- First gear of a toy radar's drive, on the shaft of a small 3 V motor.
- Datum: the motor's front face. A 6 mm boss stands 1.2 mm high on it. The shaft is a plain 2 mm round, 8 mm long, without a flat.
- It drives a PA6 wheel of 30 teeth, module 0.4, 20° pressure angle and profile shift −0.3. That wheel is 8 mm off the shaft and lies 1.4 to 3.0 mm up.
- Another wheel, turning about the shaft's own axis, begins 3.4 mm up.
- Reduction: 3:1.
- Torque: 1 mN m at most, at up to 3,500 rpm, in silicone grease.
- 30,000 a year.

A 3:1 ratio against 30 teeth gives 10 teeth, and the 8 mm centres fit module 0.4 exactly. So few teeth are undercut at the root; a profile shift of +0.3 reduces that and thickens them, and matches the wheel's −0.3.

At 1 mN m the tooth force is 0.5 N, a few MPa in the tooth, so moulded acetal is ample. It also runs well on PA6.

The shaft is plain, so the press fit alone carries the torque. That takes 1 N of friction at the shaft's surface. The bore is 1.94 mm, 0.06 mm under the shaft, and held to ±0.035 mm, so some press is always left. The wall between bore and tooth roots is 0.65 mm.

The gear runs from 1.4 to 3.1 mm up. It covers the wheel's whole width and stays 0.3 mm clear of the one above. A small chamfer at the lower end of the bore starts it on the shaft.

The part in CadQuery (millimetres):

```python
"""Motor pinion. Heights from the motor's front face."""

import math
import cadquery as cq

PLAY = 0.2  # from the motor's boss to the gear; half of it is the gear's extra width, and the chamfer
MOTOR_BOSS_H = 1.2
SHAFT_D = 2
MODULE = 0.4
PRESSURE_ANGLE = 20
PINION_TEETH = 10
SHIFT = 0.3
PINION_THINNING = 0.03
GEAR_W = 1.6
PINION_PRESS = 0.06
FIRST_STAGE = MOTOR_BOSS_H + PLAY


def polar(radius, angle):
    return radius * math.cos(angle), radius * math.sin(angle)


def gear(workplane, teeth, shift, thinning):
    """The outline of an involute spur gear, with a tooth on +x."""
    pitch, pressure = MODULE * teeth / 2, math.radians(PRESSURE_ANGLE)
    base, root, tip = pitch * math.cos(pressure), pitch + MODULE * (shift - 1.25), pitch + MODULE * (shift + 1)
    half = (MODULE * (math.pi / 2 + 2 * shift * math.tan(pressure)) - thinning) / (2 * pitch) + math.tan(pressure) - pressure
    rolls = [k / 4 * math.sqrt((tip / base) ** 2 - 1) for k in range(5)]
    flank = [(base * math.hypot(1, roll), half - roll + math.atan(roll)) for roll in rolls]
    step = 2 * math.pi / teeth
    outline = workplane.moveTo(*polar(root, -half))
    for i in range(teeth):
        turn = i * step
        rising = [polar(r, turn - a) for r, a in flank]
        falling = [polar(r, turn + a) for r, a in reversed(flank)]
        outline = (
            outline.lineTo(*rising[0])
            .spline(rising[1:], includeCurrent=True)
            .lineTo(*falling[0])
            .spline(falling[1:], includeCurrent=True)
            .lineTo(*polar(root, turn + half))
            .threePointArc(polar(root, turn + step / 2), polar(root, turn + step - half))
        )
    return outline.close()


def pinion(workplane):
    return gear(workplane, PINION_TEETH, SHIFT, PINION_THINNING)


bore = SHAFT_D - PINION_PRESS
wheel = (
    pinion(cq.Workplane("XY", origin=(0, 0, FIRST_STAGE)))
    .extrude(GEAR_W + PLAY / 2)
    .faces("<Z")
    .workplane(origin=(0, 0, 0))
    .hole(bore)
    .faces("<Z")
    .edges(cq.selectors.RadiusNthSelector(0))
    .chamfer(PLAY / 2)
)

result = wheel
```
